The top of each front suspension strut on our orchard vehicle needs a short bearer to push against. It bridges two cross members whose facing sides are 310 mm apart; both are 40 mm high, with their tops level.

Measure forward from the rear cross member's face. The strut's mount bears on the underside, 40 mm below the cross members' tops. Two M8 screws hold it from above, at 71.1 and 147.1 mm, each inside a steel spacer sleeve 14 mm across. A plastic bonnet lies on top, with M6 screws at 40 and 270 mm; there is no access to their far ends.

A pothole drives the mount upward with 4 kN, shared by its two screws. Stones and mud reach the area. One design for both sides, 24 pieces a year.

This is a short beam, loaded upward in its rear half. The mount and the cross members' tops set its height at 40 mm, so 40 x 40 x 3 square tube in S355 fits with plain square cuts, 310 mm long, ready to weld between the cross members.

Two 14 mm holes go right through for the spacer sleeves. Without sleeves, tightening the M8 screws would squeeze the hollow tube. The worst bending is at the forward hole: 229 N m. Leaving the sleeves out of the sum, the drilled section has about 3,400 mm3, so it sees 67 MPa.

The bonnet's screws have no reachable back, so the top wall has two 9 mm holes, slightly countersunk, for flush M6 rivet nuts. All holes are drilled in a jig on the tube's middle line, so the same piece fits left and right.

The model, in OpenSCAD:

```openscad
// Strut rail: z runs forward from the rear cross member's face, and +x is up.

$fn = 96;
eps = 0.01;

WHEELBASE = 1562;
AXLE_Z = 315;  // also the tyres' radius over the lugs
BIG = 40;
BOX_WALL = 3;
BOX_R = 4;
DASH_Y = 1400;
NOSE_CROSS_Y = 1750;
RIVET_D = 9;
RIVET_HEAD = 0.5;
CRUSH_D = 14;
CASTER = 4;  // knuckle and strut lean back about the axle, for 22 of trail
STRUT_TOP_Z = 786;
STRUT_PITCH = 76;
BONNET_SCREWS = [1460, 1690];

STRUT_CENTRE_Y = WHEELBASE - (STRUT_TOP_Z - AXLE_Z) * sin(CASTER);

module rounded_square(size, r) {
    offset(r) square(size - 2 * r, center = true);
}

module box_tube(size, length) {
    difference() {
        linear_extrude(length) rounded_square(size, BOX_R);
        translate([0, 0, -eps])
            linear_extrude(length + 2 * eps)
                rounded_square(size - 2 * BOX_WALL, BOX_R - BOX_WALL);
    }
}

// Goes up along z from the wall's outer face, with a countersink for the rivet nut's head.
module rivet_hole() {
    rotate_extrude()
        polygon([
            [0, -eps],
            [RIVET_D / 2 + RIVET_HEAD + eps, -eps],
            [RIVET_D / 2, RIVET_HEAD],
            [RIVET_D / 2, BOX_WALL + eps],
            [0, BOX_WALL + eps]
        ]);
}

// Square tube along z with holes for rivet nuts in its top wall, at these distances; its top is +x.
module member(size, length, top = [], through = []) {
    difference() {
        box_tube(size, length);
        for (s = top)
            translate([size / 2, 0, s]) rotate([0, -90, 0]) rivet_hole();
        for (s = through)
            translate([0, 0, s]) rotate([0, -90, 0])
                cylinder(d = CRUSH_D, h = size + 2 * eps, center = true);
    }
}

start = DASH_Y + BIG / 2;

member(
    BIG,
    NOSE_CROSS_Y - DASH_Y - BIG,
    top = [for (y = BONNET_SCREWS) y - start],
    through = [for (side = [1, -1]) STRUT_CENTRE_Y - start + side * STRUT_PITCH / 2]
);
```
